The bell carries a motor's magnet ring round a standing stator and drives a sun gear. It turns at 675 rpm with up to 6.7 N m. Stations are from the wheel's middle plane.

- Bearings: two, 24 outside and 5 wide, from -1 to 4 and 9 to 14, with a spacer between their outer rings. A spring, 18.6 across and from 14 to 15, pushes them toward the minus side with 25 N. It rests on a shoulder of the standing axle, 18 across, which starts at 15.
- Magnet ring: steel, bore 94, outside 100, from 0 to 28.5. Its magnets, 2.5 thick, start at station 6.
- Sun gear: seats on a face at -3, centres in the bearing bore, and is held by three M3 screws at radius 15.5 that reach station 2.
- Standing parts: coil ends down to 1.5, between radius 24.5 and 42.2; a hub with at least 19.4 mm inner radius from 2, closed at 16.5.

Make 5,000 a year.

A 3 mm disc from -3 to 0 fits under the coil ends with 1.5 mm to spare. From it a hub rises to 15.5 inside the stator, so the bearings take no extra length. I cast it in A380, because disc, hub and screw bosses come out of one die, and turn the seats.

The bearing bore is 23.99, tight on the turning outer rings when cold. Aluminium outgrows steel, and the 0.01 mm of press is gone once the bell is about 43 K warmer, so the rings are also set in retaining compound. A 1.5 mm lip at 14 stops them.

A rim, 94.08 across and 6 high, presses into the steel ring. The disc's edge stops the ring, and the rim's end sets where the magnets start.

Three bosses, 6 across, give the M3 threads depth: the disc alone offers 3 mm, and the screws reach 5. They reach out to 18.5 from the axis and clear the standing hub. Six tapered windows, 18 across, take out about 12 g.

CAD program (CadQuery, mm):

```python
"""Rotor bell."""

import math
import cadquery as cq

LEAD_IN = 0.5
EDGE = 0.3
PRESS = 0.04
ROTOR_BEARING = (15, 24, 5, 17.9)  # 6802
ROTOR_SEAT_PRESS = 0.005
ROTOR_SEAT_R = ROTOR_BEARING[1] / 2 - ROTOR_SEAT_PRESS
ROTOR_BEARING_Z = -1
SPACER_L = 5
ROTOR_BEARINGS_END_Z = ROTOR_BEARING_Z + 2 * ROTOR_BEARING[2] + SPACER_L
STACK_Z = 6
STATOR_R = 44
DIE_DRAFT = 2
MAGNET_T = 2.5
AIR_GAP = 0.5
YOKE_IN_R = STATOR_R + AIR_GAP + MAGNET_T
ROTOR_R = 50
BELL_Z, BELL_WALL, BELL_RIM_T = -3, 3, 2
BELL_HUB_R, BELL_LIP_R, BELL_LIP = 15, 10.25, 1.5
WINDOWS, WINDOW_R, WINDOW_D = 6, 32, 18
SUN_SCREWS, SUN_SCREW_R, SUN_BOSS_D = 3, 15.5, 6  # ISO 10642 M3 x 8
SUN_SCREW_D = 3
SUN_SCREW_PITCH = 0.5
SUN_TAP_DEPTH, SUN_DRILL_DEPTH = 6.5, 8.5


def lean(height, degrees):
    """How far a drafted wall of that height leans."""
    return height * math.tan(math.radians(degrees))


BELL_IN_Z = BELL_Z + BELL_WALL
BELL_END_Z = ROTOR_BEARINGS_END_Z + BELL_LIP
BELL_RIM = [
    (ROTOR_R - EDGE, BELL_Z), (ROTOR_R, BELL_Z + EDGE), (ROTOR_R, BELL_IN_Z), (YOKE_IN_R + PRESS, BELL_IN_Z),
    (YOKE_IN_R + PRESS, STACK_Z - LEAD_IN), (YOKE_IN_R + PRESS - LEAD_IN, STACK_Z)]
BELL_INSIDE = [
    (YOKE_IN_R - BELL_RIM_T, STACK_Z), (YOKE_IN_R - BELL_RIM_T - lean(STACK_Z - BELL_IN_Z, 2 * DIE_DRAFT), BELL_IN_Z),
    (BELL_HUB_R, BELL_IN_Z), (BELL_HUB_R - lean(BELL_END_Z - BELL_IN_Z, DIE_DRAFT), BELL_END_Z)]
BELL_BORE = [
    (BELL_LIP_R, BELL_END_Z), (BELL_LIP_R, ROTOR_BEARINGS_END_Z), (ROTOR_SEAT_R, ROTOR_BEARINGS_END_Z),
    (ROTOR_SEAT_R, BELL_Z + LEAD_IN), (ROTOR_SEAT_R + LEAD_IN, BELL_Z)]


def is_floor_corner(edge):
    """Whether the edge is where the bell's floor meets the hub or the rim inside."""
    return edge.geomType() == "CIRCLE" and abs(edge.Center().z - BELL_IN_Z) < 1e-4 and edge.radius() < YOKE_IN_R


# The bell with its screw bosses and windows
bell = (
    cq.Workplane("XZ")
    .polyline(BELL_INSIDE + BELL_BORE + BELL_RIM)
    .close()
    .revolve(360, (0, 0, 0), (0, 1, 0))
    .edges()
    .filter(is_floor_corner)
    .fillet(1)
)
bosses = (
    cq.Workplane("XY", origin=(0, 0, BELL_IN_Z))
    .polarArray(SUN_SCREW_R, 0, 360, SUN_SCREWS)
    .circle(SUN_BOSS_D / 2)
    .extrude(SUN_DRILL_DEPTH, taper=DIE_DRAFT)
)
window = cq.Solid.makeCone(WINDOW_D / 2 - lean(2 * BELL_WALL, 3 * DIE_DRAFT), WINDOW_D / 2, 2 * BELL_WALL)
windows = (
    cq.Workplane("XY", origin=(0, 0, BELL_IN_Z - 2 * BELL_WALL))
    .polarArray(WINDOW_R, 180 / WINDOWS, 360, WINDOWS)
    .eachpoint(lambda loc: window.moved(loc))
)
bell = bell.union(bosses).cut(windows)

# Tapped holes for the sun's screws
screws = cq.Workplane("XY", origin=(0, 0, BELL_Z)).polarArray(SUN_SCREW_R, 0, 360, SUN_SCREWS)
threads = screws.circle(SUN_SCREW_D / 2).extrude(SUN_TAP_DEPTH)
drills = (
    cq.Workplane("XY", origin=(0, 0, BELL_Z))
    .polarArray(SUN_SCREW_R, 0, 360, SUN_SCREWS)
    .circle((SUN_SCREW_D - SUN_SCREW_PITCH) / 2)
    .extrude(SUN_DRILL_DEPTH)
)

result = bell.cut(threads).cut(drills)
```
